- Holds the fixed axle of a mower's drive wheel to a plastic chassis. 16,000 a year.
- Datum: the axle's centre line at the middle of its clamped length; x outward along the axle, z up.
- Axle: 14.8 mm, with a flat on top at z 5.5, 46.3 mm long.
- A steel plate, 46 × 42 mm, presses on that flat. Its four M4 screws, at (±15, ±12), pull on this part. The plate must bear on the axle only.
- Chassis: four bosses, 8.6 mm across, tops at z -1, at (±15, ±26), for 4.2 mm thread-forming screws.
- Room: chassis floor at z -15; a sleeve on the axle starts at x 23.5.
- Loads: 12 N m about the axle; 260 N upward on the wheel at x 75.
- Inside a sealed housing.

Every cut across the axle has the same outline, so an extrusion gives the whole shape, seat included. I saw 6063-T6 bar to 46 mm, just short of the flat's length, and only drill and tap it.

The seat is a 15.2 mm trough, open at the top, and is used as extruded. A gap this wide can come out about 0.3 mm narrow: a 14.9 mm seat could be 14.6 mm, and the 14.8 mm axle then wouldn't go in. This one is still 14.9 mm at its narrowest. Its lowest line is at z -7.4, where the clamp holds the axle down, so the wider seat doesn't lower the axle. The block ends at z 5, which leaves 0.5 mm under the plate, so the clamp's force goes into the axle. The torque tries to lift the plate at the flat's edge, 4.95 mm off centre: 12 / 0.00495 = 2.4 kN. The two screws on that side take most of it, about 0.9 kN each. The screws' 7.5 mm of thread in aluminium takes that; plastic would creep.

Wings 6 mm thick and 66 mm across rest on the bosses. The wheel's 260 N tips the block about the far edge of the inner bosses, and each outer chassis screw sees about 350 N. The torque tips the block sideways too, about the far edge of the bosses on one side, 56.3 mm from the two screws on the other: 12 / 0.0563 = 213 N, or 107 N each. The worst outer screw so sees about 460 N. That is the figure to test in the plastic. The belly, 34 mm wide, passes between the bosses and leaves 5 mm of metal under the axle.

The part in FreeCAD (millimetres):

```python
"""Axle block. About the axle, which lies along X. Block and clamp grip it metal on metal, and the wings spread its torque."""

import FreeCAD as App
import Part
from FreeCAD import Vector


def peg(at, d, start, end):
    """A round boss or hole, d across, between the heights start and end."""
    return Part.makeCylinder(d / 2, abs(end - start), Vector(at[0], at[1], min(start, end)))


def pairs(places):
    """Each place, and its twin on the left."""
    return [(side * p[0], *p[1:]) for p in places for side in (1, -1)]


BIG_CLEAR = 4.8
AXLE_SHANK = 14.8
AXLE_FLAT = 5.5
CLAMP = (46, 42, 4)
CLAMP_HOLES = pairs([(15, -12), (15, 12)])
BLOCK, BLOCK_BELLY, BLOCK_HOLES = (66, 6), (34, 12.5), pairs([(15, -26), (15, 26)])  # the axle block: span and thickness of its wings, width and depth of its belly
BLOCK_TOP = AXLE_FLAT - 0.5  # it ends under the flat, so that the clamp bears on the axle
BLOCK_SEAT, BLOCK_THREAD = AXLE_SHANK + 0.4, 10  # the seat can be extruded 0.3 narrow, and must still take the axle

(span, wing), (belly, depth), play = BLOCK, BLOCK_BELLY, (BLOCK_SEAT - AXLE_SHANK) / 2
length = CLAMP[0]

# half of the outline: (y, z, corner radius)
half = [(belly / 2, -depth, 3), (belly / 2, BLOCK_TOP - wing, 1.5), (span / 2, BLOCK_TOP - wing, 1), (span / 2, BLOCK_TOP, 1)]
points = [Vector(-length / 2, y, z) for y, z, _ in half]
points += [Vector(-length / 2, -y, z) for y, z, _ in half[::-1]]
block = Part.Face(Part.makePolygon(points + points[:1])).extrude(Vector(length, 0, 0))

# round the long edges
for y, z, radius in half:
    edges = []
    for e in block.Edges:
        c = e.CenterOfMass
        if abs(c.x) < 0.01 and abs(abs(c.y) - y) < 0.01 and abs(c.z - z) < 0.01:
            edges.append(e)
    block = block.makeFillet(radius, edges)

# the seat: round below, open at the top
r = BLOCK_SEAT / 2
left, right = Vector(-length / 2, -r, play), Vector(-length / 2, r, play)
bottom = Vector(-length / 2, 0, play - r)
above = Vector(0, 0, BLOCK_TOP)
seat_wire = Part.Wire([
    Part.Arc(left, bottom, right).toShape(),
    Part.LineSegment(right, right + above).toShape(),
    Part.LineSegment(right + above, left + above).toShape(),
    Part.LineSegment(left + above, left).toShape(),
])
seat = Part.Face(seat_wire).extrude(Vector(length, 0, 0))
block = block.cut(seat)

holes = [peg(p, BIG_CLEAR, BLOCK_TOP, BLOCK_TOP - wing) for p in BLOCK_HOLES]
holes += [peg(p, 4, BLOCK_TOP, BLOCK_TOP - BLOCK_THREAD) for p in CLAMP_HOLES]
for hole in holes:
    block = block.cut(hole)

result = block.removeSplitter()
Part.show(result)
```
